A control box has to stand above a guarded gear drive on a machine's table. This part carries it.

Datum: the table's top, with x and y from the middle of the box.

- Box: 380 mm along x, 200 mm along y, about 6 kg. Its flat floor must lie at z 144 and has four 6.6 mm holes at x ±150, y ±70. The screws go in from inside the box, and nobody can hold a nut underneath.
- Gear guard below: 76 mm high, from x -9 to +194 and y -136 to +138. It must stay untouched.
- Table: M6 threads at x ±234, y -75 and +95.
- The box mustn't sway visibly with the engine's vibration, 48 Hz at its working speed of 2880 rpm.
- Damp, dusty greenhouse; 60 a year.

The guard is longer than the box in y, so the stand has to bridge it from side to side. I fold a table with two legs from one 5 mm S235 sheet; laser and press brake suit 60 a year.

The legs' outer faces are at x ±215, so the inner ones clear the guard by at least 16 mm, and the top passes 63 mm above it. Each leg is a full wall 223 mm wide, which resists sway along y. Along x the legs bend across their thickness, and that sets the sheet. Legs of 3 mm would have a stiffness of 24EI/h³ = 24 × 210,000 × 511 / 138³ = 980 N/mm, so with about 9 kg to carry, the top's own mass included, they would swing at 53 Hz at best, too near the engine's 48 Hz. Legs of 5 mm have 24 × 210,000 × 2,323 / 134³ = 4,870 N/mm. With the heavier top they carry about 11 kg, which gives about 106 Hz at best, and still 75 Hz if give in the top, the feet and the table halves the stiffness. A 28 mm lip folded down from the rear edge stiffens the top across its span.

The feet turn outward by 35 mm, so their screws at x ±234 can be driven from above, beside the box. The box's four M6 threads are tapped straight into the 5 mm top, so the box lies flat and its screws need no nut held below.

CAD program (OpenSCAD, mm):

```openscad
/*
Box stand.

Drawn in the machine's coordinates: the table's top is at z 783, and the middle of the box at x 0, y 1675.
*/

$fn = 96;
eps = 1;

SIDES = [-1, 1];
CLEAR_6 = 6.6;  // ISO 273 medium
TUBE = 50;
BEARER = 40;
HIGH_Z = 715;
HIGH_TOP = HIGH_Z + TUBE / 2;
BEARER_TOP = HIGH_TOP + BEARER;
TABLE_T = 3;
TABLE_TOP = BEARER_TOP + TABLE_T;
BOX_Y = [1575, 1775];
BOX_Z = 927;
STAND_X = 215;
STAND_Y = [1565, 1800];
STAND_T = 5;  // thinner legs would sway with the engine
BOX_MID = (BOX_Y[0] + BOX_Y[1]) / 2;

STAND_SCREWS = [for (s = SIDES, y = [1600, 1770]) [s * (STAND_X + 19), y, TABLE_TOP + STAND_T]];
BOX_SCREWS = [for (i = SIDES, j = SIDES) [i * 150, BOX_MID + j * 70, BOX_Z]];

x = STAND_X - 2 * STAND_T;
rear = STAND_Y[0];
front = STAND_Y[1];
fold = rear + 2 * STAND_T;  // where the lip's bend starts; the legs start 2 mm further on
half = (front - fold) / 2 - 1;
bend_z = BOX_Z - 2 * STAND_T;  // axis of the upper bends
foot_x = STAND_X + STAND_T;    // axis of the feet's bends
foot_z = TABLE_TOP + 2 * STAND_T;
foot_height = 35;
lip_height = 28;

function arc(centre, r, from, to, steps = 24) =
    [for (i = [0:steps]) let (a = from + (to - from) * i / steps) centre + r * [cos(a), sin(a)]];

// A plain flange, its outer corners rounded.
module flange(width, height, corner = 4) {
    polygon(concat(
        [[-width / 2, 0], [width / 2, 0]],
        arc([width / 2 - corner, height - corner], corner, 0, 90),
        arc([corner - width / 2, height - corner], corner, 90, 180)
    ));
}

module holes(sites, d, depth) {
    for (at = sites)
        translate(at - [0, 0, depth]) cylinder(d = d, h = depth + 1);
}

// The right leg with both its bends, seen from the front.
module leg_section() {
    polygon(concat(
        [[x - eps, BOX_Z - STAND_T]],
        arc([x, bend_z], STAND_T, 90, 0),
        arc([foot_x, foot_z], 2 * STAND_T, 180, 270),
        [[foot_x + eps, TABLE_TOP], [foot_x + eps, TABLE_TOP + STAND_T]],
        arc([foot_x, foot_z], STAND_T, 270, 180),
        arc([x, bend_z], 2 * STAND_T, 0, 90),
        [[x - eps, BOX_Z]]
    ));
}

module leg() {
    translate([0, front, 0]) rotate([90, 0, 0])
        linear_extrude(height = 2 * half) leg_section();
    translate([foot_x, front - half, TABLE_TOP]) rotate([0, 0, -90])
        linear_extrude(height = STAND_T) flange(2 * half, foot_height - 2 * STAND_T);
}

// The lip's bend, in y and z.
module lip_section() {
    polygon(concat(
        [[fold + eps, BOX_Z]],
        arc([fold, bend_z], 2 * STAND_T, 90, 180),
        [[rear, bend_z - eps], [rear + STAND_T, bend_z - eps]],
        arc([fold, bend_z], STAND_T, 180, 90),
        [[fold + eps, BOX_Z - STAND_T]]
    ));
}

module lip() {
    width = 2 * (x - 2);
    translate([-width / 2, 0, 0]) rotate([90, 0, 90])
        linear_extrude(height = width) lip_section();
    translate([0, rear, bend_z]) rotate([-90, 0, 0])
        linear_extrude(height = STAND_T) flange(width, lip_height - 2 * STAND_T);
}

difference() {
    union() {
        translate([-x, fold, BOX_Z - STAND_T]) cube([2 * x, front - fold, STAND_T]);
        leg();
        mirror([1, 0, 0]) leg();
        lip();
    }
    holes(STAND_SCREWS, CLEAR_6, STAND_T + 1);
    holes(BOX_SCREWS, 6, STAND_T + 1);  // tapped M6, drawn at the thread's outside diameter
}
```
